A ring motor's stator is bonded and keyed in each end of a housing, and this part keeps it from coming out should the bond fail; it also carries an encoder's read head. From the housing's end face, z outward: the bore is 130.04 and the outside 144 mm at one end and 159.9 mm at the other, which has a rim; the stator's iron lies 8 mm inside, one lamination of about 0.5 mm high or low; its windings, 103 to 122 mm across, come to 1 mm below the face; and a 98.6 mm rotor is passed through afterwards. M3 threads lie on a 137 mm circle, six from 30° at 60° steps and two at ±8° for the read head, whose foot must stand at z = 4. At one end three standoffs at 60°, 120° and 240° push with 160 N in all. The shop needs 600 a year, the same for both ends.

If the ring pressed on the iron, a stack one lamination high would hold it off the housing and tilt the read head. So it seats on the housing's end face, and a spigot 7.3 mm long stops 0.7 mm short of the iron.

I turn it from 6061 tube. The flange is 4 mm thick, which is the height that the read head asks for, and 144 mm across like the housing's end without the rim. The spigot is 129.9 mm outside, to enter the bore freely, and 124 inside, to clear the windings. The flange's bore is 112 mm: the rotor passes with 6.7 mm to spare all round, and the windings lie 1 mm below the flange. A stack one lamination high leaves them 0.5 mm, and should the bond fail and the iron come out to the spigot, 0.3 mm is left, so they still don't touch.

All eleven 3.4 mm holes are drilled in every ring: six for its own screws, two for the head and three for the standoffs. One piece then serves both ends, and three holes stay empty at one of them.

The part in CadQuery (millimetres):

```python
"""Stator clamp."""

import math
import cadquery as cq

EDGE = 0.4
DECK_ANGLES = (90, 210, 270)
HOUSING_D = 144
HOUSING_HALF = 47.5
STATOR_D = 130
STACK = 20
STACK_FROM_WEB = 19.5
STACK_ROOM = 0.7
CLAMP_T = 4
CLAMP_R = 68.5
HEAD_ANGLE = 150
HEAD_SPREAD = 8
CLEARANCE = {2: 2.4, 2.5: 2.9, 3: 3.4, 4: 4.5, 5: 5.5, 6: 6.6, 8: 9}


def polar(r, angle, about=(0, 0)):
    return about[0] + r * math.cos(math.radians(angle)), about[1] + r * math.sin(math.radians(angle))


def circle_of(r, count, start=0, about=(0, 0)):
    return [polar(r, start + 360 * k / count, about) for k in range(count)]


WINDING_D = STATOR_D - 6
HEAD_BOLTS = [polar(CLAMP_R, s * HEAD_SPREAD) for s in (-1, 1)]
STATOR_CLAMP_BOLTS = circle_of(CLAMP_R, 6, 30)
# The clamp's frame is turned over against the housing's
STANDOFF_BOLTS = [polar(CLAMP_R, HEAD_ANGLE + 180 - a) for a in DECK_ANGLES]
CLAMP_REACH = HOUSING_HALF - STACK_FROM_WEB - STACK - STACK_ROOM
CLAMP_SPIGOT = STATOR_D - 0.1
CLAMP_BORE = 112

flange = (
    cq.Workplane("XY")
    .circle(HOUSING_D / 2)
    .circle(CLAMP_BORE / 2)
    .extrude(CLAMP_T)
    .edges("%CIRCLE")
    .chamfer(EDGE)
)

spigot = (
    cq.Workplane("XY")
    .circle(CLAMP_SPIGOT / 2)
    .circle(WINDING_D / 2)
    .extrude(-CLAMP_REACH)
    .faces("<Z")
    .edges()
    .chamfer(EDGE)
)

result = (
    flange.union(spigot)
    .faces(">Z")
    .workplane(origin=(0, 0, 0))
    .pushPoints(STATOR_CLAMP_BOLTS + HEAD_BOLTS + STANDOFF_BOLTS)
    .hole(CLEARANCE[3])
)
```
